- Centres the outer rotor of a fan motor in two ball bearings, at 1,900 rpm. Drive torque does not pass through it.
- Datum: the hub end, z 0.
- Hub: zinc, cast round z 0 to 15.5. It must neither turn nor pull off.
- Bearings: 12 mm bore, 8 mm wide, at z 25.5 to 33.5 and z 78.5 to 86.5. Their inner rings must slide, as a spring between hub and lower ring preloads both with 95 N.
- A DIN 471 ring, 12 x 1, rests on the upper bearing at z 86.5 and takes the spring's force plus the rotor's 27 N.
- A cap closes the tube at z 95.75.
- Greased, dry space.
- 20,000 a year.

The bearings fix the diameter, and the loads are small for 12 mm of steel. C45 turns well and can be induction hardened, so the sliding rings do not wear it. It is turned from bar and then ground.

The ground diameter is 11.98 mm. That stays free in the tightest bearing bore, and the spring can move the rings. A closer fit could lock them and lose the preload.

At the hub end the surface is knurled against turning, as only the zinc's shrinkage would hold on a smooth one. The knurl is straight, from z 1 to 6, with 47 grooves at 0.8 mm pitch, each 0.3 mm deep, which the zinc fills. A groove 3 mm wide with a 10.5 mm root fills with zinc and stops the hub pulling off.

The ring's groove is 1.1 mm wide with an 11.5 mm root, from z 86.4 to 87.5, so the ring's loaded side lies against the groove's outer wall. Beyond it 2.5 mm of shaft remains. The total is 90 mm, short of the cap. The free end has a 0.5 mm chamfer to lead the bearings on, and a centre hole for turning and grinding.

CAD program (CadQuery, mm):

```python
"""Shaft, with its hub end at z 0."""

from math import radians, tan
import cadquery as cq

CUP_Z = -102.5
HUB_BOSS_H = 9
SHAFT_D = 12
BEARING_W = 8
UPPER_SEAT = -33
CIRCLIP_T, CIRCLIP_GROOVE, CIRCLIP_SLOT = 1, 11.5, 1.1  # DIN 471 groove
SHAFT_Z, CIRCLIP_Z = CUP_Z - HUB_BOSS_H, UPPER_SEAT + BEARING_W
SHAFT_L = CIRCLIP_Z + 3.5 - SHAFT_Z
JOURNAL_D = SHAFT_D - 0.02  # f5, 0.008 loose in the tightest bore, so that the spring slides the inner rings
SHAFT_GROOVES = [(7, 3, 10.5), (CIRCLIP_Z + CIRCLIP_T - CIRCLIP_SLOT - SHAFT_Z, CIRCLIP_SLOT, CIRCLIP_GROOVE)]  # from, width, root
KNURL_Z, KNURL_L, KNURL_TEETH, KNURL_DEPTH = 1, 5, 47, 0.3  # straight, 0.8 pitch, keys the hub against turning


def ring(outer, inner, height, z=0):
    return cq.Workplane("XY", origin=(0, 0, z)).circle(outer / 2).circle(inner / 2).extrude(height)


shaft = cq.Workplane("XY").circle(JOURNAL_D / 2).extrude(SHAFT_L).faces(">Z").edges().chamfer(0.5)

# centre hole
centre = (
    cq.Workplane("XZ")
    .polyline([(0, SHAFT_L - 2), (2 * tan(radians(30)), SHAFT_L), (0, SHAFT_L)])
    .close()
    .revolve(360, (0, 0, 0), (0, 1, 0))
)
shaft = shaft.cut(centre)

for z, width, root in SHAFT_GROOVES:
    shaft = shaft.cut(ring(SHAFT_D + 1, root, width, z))

# knurl under the hub: the inner corner of each square cuts a 90 degree groove
knurl = (
    cq.Workplane("XY", origin=(0, 0, KNURL_Z))
    .polarArray(JOURNAL_D / 2, 0, 360, KNURL_TEETH)
    .polygon(4, 2 * KNURL_DEPTH)
    .extrude(KNURL_L)
)
shaft = shaft.cut(knurl)

result = shaft
```
